Every command to open a circuit breaker ends at this shaft: turned 17°, rear side down, it frees the pawl that keeps the contacts closed.

x runs from the middle plane, to the right; other sizes from the shaft's axis, in mm.
- Two ball bearings, bore 10, at x = ±35 to ±40, fixed in the frame.
- Pawl, 6 thick, at x = 0: its upright end stands 5 behind the axis, begins 0.6 above it, and pushes forward with an estimated 0.95 kN at 85 kA.
- Three 4 mm pins, fixed in the shaft, point rearward and 8.5° up at rest. Two plungers press on them at x = 14 and -75, 10 behind the axis, and an interlock at x = -114.5.
- Two more point down, 81.5° below the rear, at x = -21.2 (red button) and 24 (return spring).
- The interlock's 2 mm plate, at x = -118.7 to -116.7, is kept in place by the shaft. It turns the shaft only 15.6°, which must free the pawl.
- Yearly: 3,000.

One shaft has to gather five pushes and pulls over 140 mm of width and still turn easily enough for a plunger. So it is a slim round bar with a single half-moon in the middle. Friction under the pawl acts at 5 mm radius, while the plungers push at 10.

At rest the half-moon's edge stands 4.97 x sin 17° = 1.45 above the axis and holds 0.85 of the pawl. It lets go after 10°, well before the interlock's 15.6°.

The half section is also the weakest. In a fault it bends with 0.95 kN / 2 x 37.5 mm = 18 N m. With the flat tilted 17° that is 18 x 0.96 / 48 + 18 x 0.29 / 32, about 0.52 GPa. Structural steel would yield, so I take tempered 42CrMo4.

It is turned, milled, reamed for its pressed pins and ground centreless to 9.94. Two clips hold it at the left bearing. A third, near the end, traps the interlock's plate against the last pin.

The part in CadQuery (millimetres):

```python
"""Trip shaft, drawn tripped, with its flat level; y runs rearward and z up from its axis.
At rest it is turned 17 degrees from this, rear side up."""

import cadquery as cq

RESET = (-75, 303)
FRAME_IN = 35
TRIP_BEARING_W = 5
TRIP_SHAFT = (30, 278)
RELEASE_D = 10
RELEASE_TURN = 17
HALF_MOON_W = 6.4
ROCKER_X = -21.2
TRIP_SPRING_X = 24
SHUNT_COIL = (14, TRIP_SHAFT[0] + 10)
ACTUATOR = (RESET[0], TRIP_SHAFT[0] + 10)
INTERLOCK_X = (-118.7, -116.7)
CLIPS = {4: (9, 0.7), 5: (11, 0.7), 6: (12, 0.7), 8: (16, 1), 12: (23, 1.3)}
FIT = 0.06
SNUG = 0.02


def groove(size, at):
    """A groove for a DIN 6799 E-clip, by its middle."""
    outer, thickness = CLIPS[size]
    width = thickness + 0.05
    return (
        cq.Workplane("YZ", origin=(at - width / 2, 0, 0))
        .circle(outer / 2)
        .circle(size / 2)
        .extrude(width)
    )


def beside(face, size, side=1):
    """The middle of an E-clip that lies against a face."""
    return face + side * (CLIPS[size][1] / 2 + 0.05)


TRIP_SHORT_PINS = [(ROCKER_X, -90 - RELEASE_TURN / 2)]
TRIP_LONG_PINS = [
    (TRIP_SPRING_X, -90 - RELEASE_TURN / 2),
    (SHUNT_COIL[0], -RELEASE_TURN / 2),
    (ACTUATOR[0], -RELEASE_TURN / 2),
    (INTERLOCK_X[1] + 2.2, -RELEASE_TURN / 2),
]
TRIP_SHAFT_CLIPS = (
    beside(-FRAME_IN - TRIP_BEARING_W, 8, -1),
    beside(-FRAME_IN, 8),
    beside(INTERLOCK_X[0] - 0.1, 8, -1),
)


def cross_hole(x, angle, d):
    return (
        cq.Workplane("XY")
        .cylinder(2 * RELEASE_D, d / 2)
        .rotate((0, 0, 0), (1, 0, 0), angle - 90)
        .translate((x, 0, 0))
    )


ends = (-122, 41)
flat_x = 0
pins = TRIP_SHORT_PINS + TRIP_LONG_PINS
clip_xs = TRIP_SHAFT_CLIPS

shaft = (
    cq.Workplane("YZ", origin=(ends[0], 0, 0))
    .circle((RELEASE_D - FIT) / 2)
    .extrude(ends[1] - ends[0])
)

for at in clip_xs:
    shaft = shaft.cut(groove(8, at))

half_moon = cq.Workplane("XY", origin=(flat_x, 0, 0)).box(
    HALF_MOON_W, RELEASE_D, RELEASE_D, centered=(True, True, False)
)
shaft = shaft.cut(half_moon)

for x, angle in pins:
    shaft = shaft.cut(cross_hole(x, angle, 4 - SNUG))

result = shaft
```
